- Locks the lean of a studio easel. The painter tightens it with the fingers and backs it off to change the angle.
- It runs on an M6 x 1 bolt that cannot turn. The bolt's tip stands 12.8 mm beyond a nylon washer, 18 across, on which the knob bears.
- 0.5 N m from the fingers must give about 320 N of clamping.
- As timber dries, the bolt comes further through; the knob must still clamp.
- A shelf slides past with its back edge 25 mm from the bolt's axis.
- It is in plain view beside dark timber, in heated rooms.
- Two per easel, 600 a year.

Finger torque sets the diameter. At 24 mm, 0.5 N m needs a pair of forces of about 21 N at the rim, which is comfortable on a knurled rim, and the rim stays 13 mm clear of the passing shelf. The straight part of the rim is knurled on the lathe, at 0.8 mm pitch, and drawn plain. If it were left smooth, at a friction of about 0.4, the fingers would have to pinch it with 21 / 0.4, or about 52 N.

The knob is 15 mm long and tapped M6 right through. The bolt fills 12.8 mm of thread, more than two diameters, and ends 2.2 mm below the crown. If the timber shrinks, the bolt simply moves further through and cannot bottom in a blind hole.

The inner face is flat. After its 1.5 mm edge radius it is 21 across, so it covers the whole washer. The outer face is domed by 1.5 mm and the rim rounded to match, which leaves no sharp edge for the fingers.

I turn it from free-cutting brass bar. It threads cleanly, needs no plating indoors and looks right on dark wood.

The model, in CadQuery:

```python
"""Tilt knob. A thumb nut, M6. Its rim is knurled on the lathe and drawn plain."""

import cadquery as cq

M6 = 6
TILT_KNOB_D, TILT_KNOB_L, TILT_KNOB_DOME, KNOB_EASE = 24, 15, 1.5, 1.5


def dome_radius(d, rise):
    return (d * d / 4 + rise * rise) / (2 * rise)


r, rim = TILT_KNOB_D / 2, TILT_KNOB_L - TILT_KNOB_DOME
knob = (
    cq.Workplane("XZ")
    .lineTo(r, 0)
    .lineTo(r, rim)
    .radiusArc((0, TILT_KNOB_L), -dome_radius(TILT_KNOB_D, TILT_KNOB_DOME))
    .close()
    .revolve(360, (0, 0), (0, 1))
    .faces("%CYLINDER")
    .edges("%CIRCLE")
    .fillet(KNOB_EASE)
    .faces("<Z")
    .workplane(origin=(0, 0, 0))
    .hole(M6)  # tapped right through, so that the bolt cannot bottom
)

result = knob
```
